Design the upper half of a table clamp for a magnifier lamp. It also carries the lamp's stem, switch and 24 V wiring.

- Datum: nose tip x = 0, outer face z = 0, inward negative.
- Pivot pin: 4 mm, at x = 64, z = -20. It pulls one side with up to 120 N for years. The lower jaw's cheeks span 55 mm there.
- Lower jaw: nose 105 mm wide, meeting at z = -6.5; handle 60 wide, to x = 126.
- Rubber pad: 26 x 76 x 6 mm, centred at x = 27.5, standing 3 mm beyond the rim.
- Stem: 10 mm, its shoulder at x = 104, z = 9.5, leaning back 47 degrees, with 1.1 N m of bending. Its M8 x 1 stud is 11 long, with two flats 6.6 mm apart across the jaw's width, a 13.5 mm square key washer, 2 thick, on these flats under the shoulder, and a washer (1.6) and nut (3) behind.
- Rocker switch: cut-out 19.4 x 13 in a 2 mm panel; 20 mm deep with its tabs.
- Cord: 5.2 mm, leaving at the handle's end.
- Spring coil on the pin: 16 mm across. One leg, of 3 mm wire, presses on this jaw's inner floor at x = 101, y = -22, with up to 80 N.
- 50,000 a year.

One moulding in ABS V0 does all these jobs; the flame-retardant grade suits a housing for wiring.

The rim is carried on inward as two ears, 22 mm wide at the pin. The pull bends them where they leave the rim, so each root has an 8 mm radius. Outside lugs add 2 mm round the pin's hole.

The stem stands in a leaning collar. A square pocket in its floor takes the key washer, so twisting the lamp can't loosen the nut. The floor is 3.5 mm thick: 2 + 3.5 + 1.6 + 3 = 10.1 mm, which fits the 11 mm stud.

The switch needs 20 mm of depth. A housing 13.5 mm high outside and a walled wiring room 8 mm deep inside give 21.5 mm, and still leave 2 mm between a 2 mm cover and the spring coil. Four posts take that cover's screws, and a small rib pinches the cord at its way out.

Side cores form the ears' outer faces; the mould halves meet in the slanted stem hole.

The part in FreeCAD (millimetres):

```python
"""Upper jaw."""

from math import radians, sqrt, tan

import FreeCAD as App
import Part
from FreeCAD import Vector

DRAFT, ROOT_R = 1, 0.8  # of the mouldings
PILOT_D = 1.7
BOSS_D = 4.6
JAW_L, NOSE_W, NOSE_R, NOSE_FLAT, WAIST_X, HANDLE_W = 126, 105, 12, 17, 50.5, 60
WAIST_R = 2.5
JAW_WALL, RIM_H, RIB_T = 2.5, 6.5, 1.6
PIVOT_X, PIVOT_H = 64, 20
EAR_R, LUG_W, LUG_T, LUG_L = 11, 9, 2, 22
EAR_ROOT_R = 8  # the spring pulls on the ears for life, so they leave the rim without a notch
EDGE_RIBS_X = 61, 69, 77
PAD_X = 27.5
PAD_L = 26
PAD_W = 76
PAD_R = 3
PAD_SEAT = 3.5
NOSE_RIB_X, NOSE_RIB_W = 42, 64
PIN_D = 4
PIN_GRIP = HANDLE_W + 2 * LUG_T
HOUSING_SIDE = (12, 12), (72, 18), (120, 15)
HOUSING_H, RAMP_ANGLE = 13.5, 36
SWITCH_X, SWITCH_CUT_L, SWITCH_CUT_W = 65, 19.4, 13  # cut-out of a 21 x 15 rocker switch
SWITCH_PANEL = 2
COLLAR_AT, STEM_LEAN = (105, 0, 10.5), 47
COLLAR_D, COLLAR_L, COLLAR_TAPER, RECESS_D = 30.5, 17, 4, 24
RECESS_DEPTH, COLLAR_FLOOR = 3.5, 3.5
ROOM_FROM = 46
ROOM_TO = 119.5
ROOM_W = 41
ROOM_R = 15
ROOM_DEPTH = 8
COVER_SCREWS = [(x, side * y) for x, y in ((51, 18), (116.2, 7)) for side in (-1, 1)]
CORD_D = 5.2  # round sheathed cord 2 x 0.5
CORD_Y, GRIP_X, GRIP_BITE, EXIT_L = 13, 114.6, 0.7, 16
WASHER_BORE = 8.4
KEY_W = 13.5
KEY_T = 2
KEY_HOLE_R = 1.9
FLATS_AF = 6.6
KEY_HOLE = (WASHER_BORE, FLATS_AF + 0.1)
POCKET_PLAY = 0.15


def leaning(origin, angle):
    """A plane through origin, tipped about y."""
    return App.Placement(Vector(*origin), App.Rotation(Vector(0, 1, 0), angle))


COLLAR = leaning(COLLAR_AT, STEM_LEAN)
RAMP = leaning((HOUSING_SIDE[0][0], 0, 0), -RAMP_ANGLE)


def above(plane, inset=0):
    """All the space above a plane that is sunk by inset."""
    space = Part.makeBox(400, 400, 400, Vector(-200, -200, -inset))
    space.Placement = plane
    return space


def on_collar(body):
    body.Placement = COLLAR * body.Placement
    return body


def line(start, end):
    return Part.LineSegment(start, end).toShape()


def arc(centre, start, end):
    """The short way round centre from start to end."""
    middle = (start + end) * 0.5 - centre
    middle.normalize()
    return Part.Arc(start, centre + middle * (start - centre).Length, end).toShape()


def edges_at(shape, z):
    """The edges that lie at the height z."""
    return [e for e in shape.Edges if all(abs(v.Z - z) < 1e-4 for v in e.Vertexes)]


def block(length, width, height, at, r=0):
    """A block that stands centred on at, its upright edges rounded by r."""
    body = Part.makeBox(length, width, height, at - Vector(length / 2, width / 2, 0))
    if r:
        upright = [e for e in body.Edges if abs(e.Vertexes[0].Z - e.Vertexes[1].Z) > height / 2]
        body = body.makeFillet(r, upright)
    return body


def drafted_block(length, width, height, at, taper=DRAFT):
    """A block that narrows away from at; a negative height hangs it there."""
    plans = []
    for z, inset in ((0, 0), (height, abs(height) * tan(radians(taper)))):
        x, y = length / 2 - inset, width / 2 - inset
        corners = [(-x, -y), (x, -y), (x, y), (-x, y), (-x, -y)]
        plans.append(Part.makePolygon([at + Vector(cx, cy, z) for cx, cy in corners]))
    return Part.makeLoft(plans, True, True)


def boss(d, tip, root, taper=DRAFT):
    """A drafted post along z, d across at its tip."""
    root_r = d / 2 + abs(root - tip) * tan(radians(taper))
    if root < tip:
        return Part.makeCone(root_r, d / 2, tip - root, Vector(0, 0, root))
    return Part.makeCone(d / 2, root_r, root - tip, Vector(0, 0, tip))


def jaw_plan(z, inset=0):
    """The jaw's outline at the height z."""
    nose, handle = NOSE_W / 2 - inset, HANDLE_W / 2 - inset
    nose_y, handle_x = NOSE_W / 2 - NOSE_R, JAW_L - HANDLE_W / 2
    # the arc from the nose to the waist, and the round that leads it into the handle
    drop = (NOSE_W - HANDLE_W) / 2
    arc_r = ((WAIST_X - NOSE_FLAT) ** 2 + drop**2) / (2 * drop)
    arc_y = NOSE_W / 2 - arc_r
    waist_y = HANDLE_W / 2 + WAIST_R
    rise = waist_y - arc_y
    run = sqrt((arc_r + WAIST_R) ** 2 - rise**2)
    share = (arc_r - inset) / (arc_r + WAIST_R)
    turn_x, turn_y = NOSE_FLAT + run * share, arc_y + rise * share
    waist_x = NOSE_FLAT + run

    def at(x, y):
        return Vector(x, y, z)

    return Part.Wire([
        line(at(inset, -nose_y), at(inset, nose_y)),
        arc(at(NOSE_R, nose_y), at(inset, nose_y), at(NOSE_R, nose)),
        line(at(NOSE_R, nose), at(NOSE_FLAT, nose)),
        arc(at(NOSE_FLAT, arc_y), at(NOSE_FLAT, nose), at(turn_x, turn_y)),
        arc(at(waist_x, waist_y), at(turn_x, turn_y), at(waist_x, handle)),
        line(at(waist_x, handle), at(handle_x, handle)),
        Part.Arc(at(handle_x, handle), at(JAW_L - inset, 0), at(handle_x, -handle)).toShape(),
        line(at(handle_x, -handle), at(waist_x, -handle)),
        arc(at(waist_x, -waist_y), at(waist_x, -handle), at(turn_x, -turn_y)),
        arc(at(NOSE_FLAT, -arc_y), at(turn_x, -turn_y), at(NOSE_FLAT, -nose)),
        line(at(NOSE_FLAT, -nose), at(NOSE_R, -nose)),
        arc(at(NOSE_R, -nose_y), at(NOSE_R, -nose), at(inset, -nose_y)),
    ])


def jaw_block(z, height, taper, inset=0):
    """The jaw's plan, carried down from z with a draft."""
    foot = jaw_plan(z - height, inset + height * tan(radians(taper)))
    return Part.makeLoft([jaw_plan(z, inset), foot], True, True)


def jaw_tray():
    """The rimmed plate that both jaws share, open upward, with the pad's seat and the rib behind it."""
    tray = jaw_block(RIM_H, RIM_H, 2 * DRAFT)
    tray = tray.makeFillet(2, edges_at(tray, 0))
    tray = tray.cut(jaw_block(RIM_H, RIM_H - JAW_WALL, 2 * DRAFT, JAW_WALL))
    tray = tray.makeFillet(ROOT_R, edges_at(tray, JAW_WALL))
    pad_seat = block(PAD_L, PAD_W, PAD_SEAT - JAW_WALL, Vector(PAD_X, 0, JAW_WALL), PAD_R)
    rib = drafted_block(RIB_T, NOSE_RIB_W, 3, Vector(NOSE_RIB_X, 0, JAW_WALL))
    return tray.fuse(pad_seat).fuse(rib)


def switch_housing(inset, foot):
    """The raised housing from the height foot up, or with an inset the room inside it."""
    grow = -foot * tan(radians(3 * DRAFT)) - inset
    height = HOUSING_H - inset - foot
    start, middle, end = [Vector(x, y + grow, foot) for x, y in HOUSING_SIDE]
    side = Part.Arc(start, middle, end).toShape().Curve
    top_r = side.Radius - height * tan(radians(3 * DRAFT))
    # the ends are flat, the sides are parts of two wide cones
    housing = drafted_block(
        end.x - start.x, 4 * middle.y, height, Vector((start.x + end.x) / 2, 0, foot), 3 * DRAFT
    )
    for y in (side.Center.y, -side.Center.y):
        housing = housing.common(
            Part.makeCone(side.Radius, top_r, height, Vector(side.Center.x, y, foot))
        )
    if not inset:
        top = [e for e in edges_at(housing, HOUSING_H) if isinstance(e.Curve, Part.Circle)]
        housing = housing.makeFillet(1.5, top)
    return housing.cut(above(RAMP, inset)).cut(above(COLLAR, inset))


def room_plan(z, inset=0):
    x0, x1, y = ROOM_FROM + inset, ROOM_TO - inset, ROOM_W / 2 - inset
    r0, r1 = 2.5 - inset, ROOM_R - inset

    def at(x, y):
        return Vector(x, y, z)

    return Part.Wire([
        line(at(x0 + r0, -y), at(x1 - r1, -y)),
        arc(at(x1 - r1, r1 - y), at(x1 - r1, -y), at(x1, r1 - y)),
        line(at(x1, r1 - y), at(x1, y - r1)),
        arc(at(x1 - r1, y - r1), at(x1, y - r1), at(x1 - r1, y)),
        line(at(x1 - r1, y), at(x0 + r0, y)),
        arc(at(x0 + r0, y - r0), at(x0 + r0, y), at(x0, y - r0)),
        line(at(x0, y - r0), at(x0, r0 - y)),
        arc(at(x0 + r0, r0 - y), at(x0, r0 - y), at(x0 + r0, -y)),
    ])


def collar_recess():
    """The collar's mouth, with the pocket for the key washer in its floor."""
    pocket = KEY_W + POCKET_PLAY
    # round at its mouth; its front wall follows the mould's pull
    recess = boss(RECESS_D - 0.6, KEY_T - RECESS_DEPTH, 1, 5 * DRAFT).fuse(
        block(RECESS_D, pocket, KEY_T, Vector((pocket - RECESS_D) / 2, 0, -RECESS_DEPTH))
    )
    mouth = on_collar(Part.Face(Part.Wire(Part.makeCircle(RECESS_D / 2))))
    pull = Vector(RECESS_D * tan(radians(DRAFT)), 0, -RECESS_D)
    return on_collar(recess).common(mouth.extrude(pull))


def stem_hole():
    return on_collar(
        block(
            KEY_HOLE[0],
            KEY_HOLE[1] + 0.1,
            COLLAR_FLOOR,
            Vector(0, 0, -RECESS_DEPTH - COLLAR_FLOOR),
            KEY_HOLE_R,
        )
    )


def pivot_ears():
    """The upper jaw's rim, carried on down round the pivot; in front, each ear's root follows it round the waist."""
    ears = jaw_block(-RIM_H, PIVOT_H + EAR_R, DRAFT * 0.6).cut(
        jaw_block(-RIM_H, PIVOT_H + EAR_R, -DRAFT * 0.6, JAW_WALL)
    )
    points = [
        (0, 0),
        (0, -RIM_H),
        (PIVOT_X - EAR_R - 0.5, -RIM_H),
        (PIVOT_X - EAR_R, -PIVOT_H),
        (PIVOT_X + EAR_R, -PIVOT_H),
        (PIVOT_X + EAR_R + 0.5, -RIM_H),
        (JAW_L, -RIM_H),
        (JAW_L, 0),
        (0, 0),
    ]
    outline = Part.Face(Part.makePolygon([Vector(x, -NOSE_W, z) for x, z in points]))
    outline = outline.extrude(Vector(0, 2 * NOSE_W, 0))
    roots = []
    for edge in outline.Edges:
        centre = edge.CenterOfMass
        if abs(centre.y) < 1 and 1 < centre.x < JAW_L - 1 and centre.z > -RIM_H - 1:
            roots.append(edge)
    outline = outline.makeFillet(EAR_ROOT_R, roots)
    tip = Part.makeCylinder(EAR_R, 2 * NOSE_W, Vector(PIVOT_X, -NOSE_W, -PIVOT_H), Vector(0, 1, 0))
    return ears.common(outline.fuse(tip))


def lug_plan(y, r):
    """The outline of a pivot lug, r round at its ends."""
    half = (LUG_L - LUG_W) / 2

    def at(x, z):
        return Vector(PIVOT_X + x, y, -PIVOT_H + z)

    return Part.Wire([
        line(at(r, -half), at(r, half)),
        Part.Arc(at(r, half), at(0, half + r), at(-r, half)).toShape(),
        line(at(-r, half), at(-r, -half)),
        Part.Arc(at(-r, -half), at(0, -half - r), at(r, -half)).toShape(),
    ])


hollow = (
    switch_housing(JAW_WALL, -ROOM_DEPTH - 4)
    .fuse(on_collar(boss(COLLAR_D - 2 * JAW_WALL, 0, -COLLAR_L, COLLAR_TAPER)))
    .cut(above(COLLAR, JAW_WALL))
)
# the stem's seat
seat_t = RECESS_DEPTH + COLLAR_FLOOR
hollow = hollow.cut(on_collar(Part.makeCylinder(COLLAR_D / 2, seat_t, Vector(0, 0, -seat_t))))
hollow = hollow.cut(on_collar(block(COLLAR_D, ROOM_W, seat_t, Vector(-COLLAR_D / 2, 0, -seat_t))))
# a partition shuts the wiring room's front
hollow = hollow.cut(
    drafted_block(
        RIB_T + 0.5,
        ROOM_W,
        -HOUSING_H - JAW_WALL,
        Vector(ROOM_FROM + RIB_T / 2, 0, HOUSING_H),
        DRAFT * 0.6,
    )
)

jaw = (
    on_collar(boss(COLLAR_D, 0, -COLLAR_L, COLLAR_TAPER))
    .common(above(App.Placement()))
    .fuse(switch_housing(0, 0))
    .removeSplitter()
)
collar_axis = COLLAR.Rotation.multVec(Vector(0, 0, 1))
collar_edges = [
    edge
    for face in jaw.Faces
    if isinstance(face.Surface, Part.Plane) and face.Surface.Axis.cross(collar_axis).Length < 1e-4
    for edge in face.Edges
    if edge.CenterOfMass.z > 1
]
jaw = jaw.makeFillet(1, collar_edges)
jaw = jaw.fuse(jaw_tray().rotated(Vector(0, 0, 0), Vector(1, 0, 0), 180)).fuse(pivot_ears())
jaw = jaw.cut(hollow).cut(collar_recess()).cut(stem_hole())

jaw = jaw.cut(
    block(SWITCH_CUT_L, SWITCH_CUT_W, JAW_WALL, Vector(SWITCH_X, 0, HOUSING_H - JAW_WALL))
)
# thinned for the switch's catches
jaw = jaw.cut(
    block(
        SWITCH_CUT_L + 4,
        SWITCH_CUT_W + 4,
        JAW_WALL,
        Vector(SWITCH_X, 0, HOUSING_H - SWITCH_PANEL - JAW_WALL),
    )
)

# wall of the wiring room
wall_draft = (ROOM_DEPTH - JAW_WALL) * tan(radians(DRAFT))
room_inset = RIB_T - 0.1
wall = Part.makeLoft([room_plan(-JAW_WALL), room_plan(-ROOM_DEPTH, wall_draft)], True, True).cut(
    Part.makeLoft(
        [room_plan(-ROOM_DEPTH, room_inset), room_plan(-JAW_WALL, room_inset + wall_draft)], True, True
    )
)
for x, y in COVER_SCREWS:
    wall = wall.fuse(boss(BOSS_D - 0.2, -ROOM_DEPTH, -JAW_WALL).translated(Vector(x, y, 0)))
for x, y in COVER_SCREWS:
    wall = wall.cut(Part.makeCylinder(PILOT_D / 2, ROOM_DEPTH, Vector(x, y, -JAW_WALL - ROOM_DEPTH)))
jaw = jaw.fuse(wall)

# the cord's way out
jaw = jaw.cut(
    drafted_block(2 * EXIT_L, CORD_D + 0.4, ROOM_DEPTH - JAW_WALL, Vector(JAW_L, CORD_Y, -ROOM_DEPTH))
)
jaw = jaw.fuse(block(RIB_T, CORD_D, GRIP_BITE, Vector(GRIP_X, CORD_Y, -JAW_WALL - GRIP_BITE)))

for side in (-1, 1):
    lug_y = HANDLE_W / 2 - 0.5
    lug_h = LUG_T + 0.5
    lug = Part.makeLoft(
        [
            lug_plan(side * lug_y, LUG_W / 2),
            lug_plan(side * (lug_y + lug_h), LUG_W / 2 - lug_h * tan(radians(10))),
        ],
        True,
        True,
    )
    jaw = jaw.fuse(lug)
    for x in EDGE_RIBS_X:
        jaw = jaw.fuse(
            drafted_block(3, 3, RIM_H + 0.3, Vector(x, side * (HANDLE_W / 2 - 0.7), -RIM_H), 3 * DRAFT)
        )
jaw = jaw.cut(
    Part.makeCylinder(
        PIN_D / 2 + 0.05, PIN_GRIP, Vector(PIVOT_X, -PIN_GRIP / 2, -PIVOT_H), Vector(0, 1, 0)
    )
)

result = jaw.removeSplitter()
Part.show(result)
```
